We need a mount for the small laser switch that looks down behind the robot and warns of the panel's edge. There is one each side, so 600 a year.

The switch is a block 22 long (fore and aft), 8 thick and 14 high, 5 g, with two M3 threads, 15 apart and 6 deep, in its outboard face. That face stands 132 from the robot's centreline. The block's middle is 14 behind the hull's rear wall and 59 above the glass, and its window faces straight down. The wall is 3 mm welded aluminium. A wet belt runs 49 further outboard and throws dirty water inward, which must not reach the window. The shell leaves 45 free behind the wall. We fix the switch with M3 x 8 screws.

One flat plate can be both bracket and splash guard if it stands upright between switch and belt. I laser it from 4 mm 5052 and weld its end to the hull's rear wall; there is nothing to bend.

It is 28 long and 22 high. The switch is 14 high, so the plate stands 4 past it above and below, and spray coming in from the belt meets metal before it meets the window. It ends 3 behind the switch, well inside the shell.

Two 3.4 holes, 15 apart on the plate's centre line, take the screws from the outboard side. With 4 mm of plate, an M3 x 8 keeps 4 mm in the switch's 6 mm thread and can't bottom. The free corners are rounded R3. It is powder coated with the hull.

The part in build123d (millimetres):

```python
"""Sensor shelf. Stands out aft from the rear wall, and screens the sensor from the track's spray; +x is aft, +z outboard.
Origin at the middle of the face that the switch lies on, 14 behind the wall."""

from build123d import *

SIDES = (-1, 1)  # left, right
UP = (0, 0, 1)
ON_BASE = (Align.CENTER, Align.CENTER, Align.MIN)
CLEAR = {3: 3.4, 4: 4.5, 5: 5.5, 6: 6.6, 8: 9.0}
TAIL_SENSOR_SCREW = 7.5
SENSOR_SHELF = (28, 22, 4)


def outline(points, plane=Plane.XY):
    """A sketch through (u, v) corners; a third number rounds that corner."""
    with BuildSketch(plane) as sketch:
        corners = [p[:2] for p in points]
        clockwise = sum((b[0] - a[0]) * (b[1] + a[1]) for a, b in zip(corners, corners[1:] + corners[:1])) > 0
        Polygon(*(corners[::-1] if clockwise else corners), align=None)
        for u, v, radius in (p for p in points if len(p) == 3):
            fillet(sketch.vertices().sort_by_distance((u, v, 0))[0], radius)
    return sketch.sketch


def holes(points, along, d, depth):
    with Locations(*[Plane(p, z_dir=along) for p in points]):
        Cylinder(d / 2, depth, align=ON_BASE, mode=Mode.SUBTRACT)


half, high = SENSOR_SHELF[0] / 2, SENSOR_SHELF[1] / 2
with BuildPart() as shelf:
    extrude(outline([(-half, -high), (half, -high, 3), (half, high, 3), (-half, high)]), SENSOR_SHELF[2])
    holes([(e * TAIL_SENSOR_SCREW, 0, 0) for e in SIDES], UP, CLEAR[3], SENSOR_SHELF[2])

result = shelf.part
```
